Bottom of a wafer robot's first arm link; it joins shoulder to elbow. Datum: shoulder axis, underside; x toward the elbow; mm.

- Link body above: 150 circle at the shoulder, 76.2 circle at x 152.5, flanks tapering 12°, blended R40. Its rebate is 1.5 inside that outline, 11.5 deep. M3 screws: radius 68.4 at 80°/150°/210°/280°; radius 32.5 round the elbow at ±35°; (131.9, ±37.6).
- Shoulder hub below: 111.9 across, top 3 up, eight M4 on 96 from 22.5°. A 28 pulley hub passes through.
- Stop pin 6 at (−27, 0); M3 home flag screw at (−66, 0), below.
- Elbow post: foot 46 across, underside 6.5 up, six M3 on 36 from 30°, bore 12. It must shift 0.6 either way along x, by a screw from below.
- Three leads, 9.5 abreast, 3.8 high, enter the post from beneath; M4 clip at (77, 13).
- Elbow: 22 N m, belt pull 600 N.
- 150 yearly.

The elbow's whole load goes through this piece into the hub, so it is a plate and not a thin cover. It fills the rebate at 11.5 mm thick, 0.1 mm inside its edge, and is milled from both sides in 6061.

Underneath, a seat 3 mm deep centres the hub. Eight M4 screws are counterbored from above, and a 30 mm hole clears the pulley's hub.

The post's foot lies in a pocket with 6.5 mm of floor under it. The pocket and its six screw holes are lengthened 0.6 mm each way along the link, so the post slides to tension the belt. An M6 thread at its outer side takes the screw that pushes it. The 22 N m loads the worst M3 screw with 22 / (3 × 0.018) = 410 N.

The leads pass under the foot in a channel 10 mm wide whose floor is 2 mm thick. That leaves 4.5 mm of height for the 3.8 mm harness.

The part in build123d (millimetres):

```python
"""Link 1 floor."""

import math
from functools import cache
from build123d import *

PLATFORM_Z = 910
GEAR_OUT = 13
HUB_D = 112
HUB_PCD = 96
HUB_T = 14
LINER_D = 12.7
THETA_SENSOR = (66, 182)
RADIAL_STOP_R, RADIAL_PIN = 27, (6, 16)  # a pin in link 1 runs in a slot of the shoulder pulley
LINK, TIP_D, SHOULDER_D, WRIST_D = 152.5, 76.2, 150, 95.25  # the middle link is twice as long
LINK_ZS = (934, 1008.5, 1058)
LINK_1_TAPER, LINK_1_BLEND, WAIST, WAIST_R, LINK_3_BLEND = 12, 40, 56.8, 500, 25
SKIRT = 1.5
FLOOR_T = 11.5
BOSS_IN = 5.6  # from a link's side to its screws
FOOT_D = 46
FOOT_Z = 6.5
FOOT_HOLES = 36
SLEEVE_D, SLEEVE_PCD, SLEEVE_PILOT = 56, 47, 1.5
POST_SLIDE = 0.6
WEDGE_R = 17
CHANNEL_W, CHANNEL_L, CHANNEL_Z = 10, 52, 2
FLOOR_2_BOSSES, FLOOR_2_WEB = (48, 111, 174, 237), 4
CLIPS = [((77, 0), 90), ((142.5, -11), 90)]
CLIP_SCREW = 13
FLAT_Z = 8
FLAT_D = 80
FLAT_IN_D = 58
FLAT_IN_PCD = 51
LINER_SEAT = LINER_D + 0.06
PITCH = {2.5: 0.45, 3: 0.5, 4: 0.7, 5: 0.8, 6: 1, 8: 1.25}
CORE = {2.5: 2.05, 3: 2.5, 4: 3.3, 5: 4.2, 6: 5, 8: 6.8}
CLEAR = {2.5: 2.9, 3: 3.4, 4: 4.5, 5: 5.5, 6: 6.6}
SINK = {3: (6.2, 3.3), 4: (7.6, 4.4), 6: (11, 4)}  # counterbores; M6 takes a button head
CENTRE = ((0, 0),)
LOW = (Align.CENTER, Align.CENTER, Align.MIN)


def polar(r, angle, about=(0, 0)):
    return (about[0] + r * math.cos(math.radians(angle)), about[1] + r * math.sin(math.radians(angle)))


def ring(d, count, start=0, about=(0, 0)):
    return [polar(d / 2, start + 360 * k / count, about) for k in range(count)]


def at(point=(0, 0), z=0, turn=0):
    return Location((*point, z), (0, 0, turn))


def spots(place, points):
    """Where the points of a placed piece lie in plan."""
    return [tuple((place * Pos(*p)).position)[:2] for p in points]


TIPS = [(LINK, 0), (2 * LINK, 0), (LINK, 0)]
HUB_SCREWS = [polar(SHOULDER_D / 2 - BOSS_IN - 1, a) for a in (80, 150, 210, 280)]
TAPER_SCREW = polar(28, 180 - LINK_1_TAPER, polar(TIP_D / 2 - BOSS_IN, 90 - LINK_1_TAPER, TIPS[0]))
LINK_SCREWS = [HUB_SCREWS + [polar(TIP_D / 2 - BOSS_IN, a, TIPS[0]) for a in (35, 325)] + [(TAPER_SCREW[0], side * TAPER_SCREW[1]) for side in (1, -1)],
               [(x, 0) for x in FLOOR_2_BOSSES] + [polar(TIP_D / 2 - BOSS_IN, a, TIPS[1]) for a in (50, 310)],
               [(x, side * (TIP_D / 2 - BOSS_IN)) for x in (54, 96) for side in (1, -1)]]
YAW_SENSOR, YAW_SENSOR_HOLES = (LINK - 56, 11), [(-8, 0), (0, 0)]
FLOOR_2_POCKETS = [FLOOR_2_BOSSES[:2], FLOOR_2_BOSSES[2:]]


def disc(d, z0, z1, points=CENTRE, mode=Mode.ADD):
    with Locations(*[(*p, min(z0, z1)) for p in points]):
        Cylinder(d / 2, abs(z1 - z0), align=LOW, mode=mode)


def bore(d, z0, z1, points=CENTRE):
    disc(d, z0, z1, points, Mode.SUBTRACT)


def seat(d, face, floor, points=CENTRE, lead=0.5):
    """A fitted bore with its lead-in chamfer."""
    bore(d, face, floor, points)
    with Locations(*[Location((*p, face), (180 * (floor < face), 0, 0)) for p in points]):
        Cone(d / 2 + lead, d / 2, lead, align=LOW, mode=Mode.SUBTRACT)


def tapped(m, face, depth, points=CENTRE, deeper=3):
    """A blind thread, upward if depth is positive, drilled so many pitches deeper."""
    bore(m, face, face + depth, points)
    bore(CORE[m], face, face + depth + math.copysign(deeper * PITCH[m], depth), points)


def sunk(m, face, far, points, deep=None):
    """A screw's hole, counterbored from face."""
    bore(CLEAR[m], face, far, points)
    bore(SINK[m][0], face, face + math.copysign(deep or SINK[m][1], far - face), points)


def grown(sketch, by, z=0):
    with BuildSketch(Plane.XY.offset(z)) as outline:
        add(sketch)
        if by:
            offset(amount=by)
    return outline.sketch


def slot(a, b, width, z=0):
    """A slot between two centres."""
    with BuildSketch(Plane.XY.offset(z)) as outline:
        with Locations(((a[0] + b[0]) / 2, (a[1] + b[1]) / 2)):
            SlotCenterToCenter(math.dist(a, b), width, rotation=math.degrees(math.atan2(b[1] - a[1], b[0] - a[0])))
    return outline.sketch


def cut(sketch, amount):
    extrude(sketch, amount=amount, dir=(0, 0, 1), mode=Mode.SUBTRACT)


def raised(sketch, amount):
    extrude(sketch, amount=amount, dir=(0, 0, 1))


def oblong(w, h, r, y=0, z=0):
    with BuildSketch(Plane.XY.offset(z)) as outline:
        with Locations((0, y)):
            RectangleRounded(w, h, r)
    return outline.sketch


HUB_Z = PLATFORM_Z + GEAR_OUT


@cache
def link_outline(k):
    r, (x, _) = TIP_D / 2, TIPS[k]
    with BuildSketch() as outline:
        if k == 0:
            tip = polar(r, 90 - LINK_1_TAPER, TIPS[0])
            with BuildLine():
                Polyline((tip[0], -tip[1]), (0, -tip[1] - tip[0] * math.tan(math.radians(LINK_1_TAPER))), (0, tip[1] + tip[0] * math.tan(math.radians(LINK_1_TAPER))), tip)
                ThreePointArc(tip, (x + r, 0), (tip[0], -tip[1]))
            make_face()
            Circle(SHOULDER_D / 2)
            fillet([v for v in outline.vertices() if 0 < v.X < SHOULDER_D / 2 - 1], LINK_1_BLEND)
        elif k == 1:
            run = math.sqrt((WAIST_R + r) ** 2 - (WAIST_R + WAIST / 2) ** 2)
            u, v = polar(r, math.degrees(math.atan2(WAIST_R + WAIST / 2, run)))
            with BuildLine():
                ThreePointArc((u, v), (-r, 0), (u, -v))
                ThreePointArc((x - u, v), (x + r, 0), (x - u, -v))
                for side in (1, -1):
                    RadiusArc((u, side * v), (run, side * WAIST / 2), -side * WAIST_R)
                    Line((run, side * WAIST / 2), (x - run, side * WAIST / 2))
                    RadiusArc((x - run, side * WAIST / 2), (x - u, side * v), -side * WAIST_R)
            make_face()
        else:
            add(slot((0, 0), TIPS[2], TIP_D))
            with Locations(TIPS[2]):
                Circle(WRIST_D / 2)
            fillet([v for v in outline.vertices() if x / 2 < v.X < x and abs(abs(v.Y) - r) < 1e-4], LINK_3_BLEND)
    return outline.sketch


def post_slot(centre, width, z=0):
    return slot(polar(POST_SLIDE, 180, centre), polar(POST_SLIDE, 0, centre), width, z)


k = 0

tip = TIPS[k]
with BuildPart() as floor:
    raised(grown(link_outline(k), -SKIRT - 0.1), FLOOR_T)
    sunk(3, 0, FLOOR_T, LINK_SCREWS[k])
    cut(slot((tip[0] - CHANNEL_L, 0), tip, CHANNEL_W, CHANNEL_Z), FLOOR_T)  # cable and tube pass under the next joint
    if k == 0:
        seat(HUB_D, 0, HUB_Z + HUB_T - LINK_ZS[0])
        bore(30, 0, FLOOR_T)
        sunk(4, FLOOR_T, 0, ring(HUB_PCD, 8, 22.5))
        tapped(3, 0, 7, [(-THETA_SENSOR[0], 0)])
        bore(RADIAL_PIN[0] - 0.02, 0, FLOOR_T, [(-RADIAL_STOP_R, 0)])
    else:
        seat(SLEEVE_D + 0.04, 0, SLEEVE_PILOT)
        bore(36, 0, FLOOR_T)
        sunk(4, FLOOR_T, 0, ring(SLEEVE_PCD, 6))
    if k < 2:
        cut(post_slot(tip, FOOT_D + 0.04, FOOT_Z), FLOOR_T)
        for p in ring(FOOT_HOLES, 6, 30, tip):
            cut(post_slot(p, CLEAR[3]), FOOT_Z)
            cut(post_slot(p, SINK[3][0]), SINK[3][1])
        bore(6, 0, FOOT_Z, [polar(WEDGE_R, 0, tip)])
        tapped(4, FLOOR_T, -8, [polar(CLIP_SCREW, CLIPS[k][1], CLIPS[k][0])], 2.5)
    else:
        bore(FLAT_D + 3, FLAT_Z + 1.5, FLOOR_T, [tip])
        seat(FLAT_IN_D, FLAT_Z + 1.5, FLAT_Z, [tip])
        seat(LINER_SEAT, FLAT_Z, CHANNEL_Z, [tip])
        sunk(3, 0, FLAT_Z, ring(FLAT_IN_PCD, 6, 30, tip))
        tapped(2.5, FLOOR_T, -6, spots(at(YAW_SENSOR), YAW_SENSOR_HOLES))
    if k == 1:
        for a, b in FLOOR_2_POCKETS:
            cut(Pos((a + b) / 2, 0) * oblong(b - a - 14, 40, 7, z=FLOOR_2_WEB), FLOOR_T)

result = floor.part
```
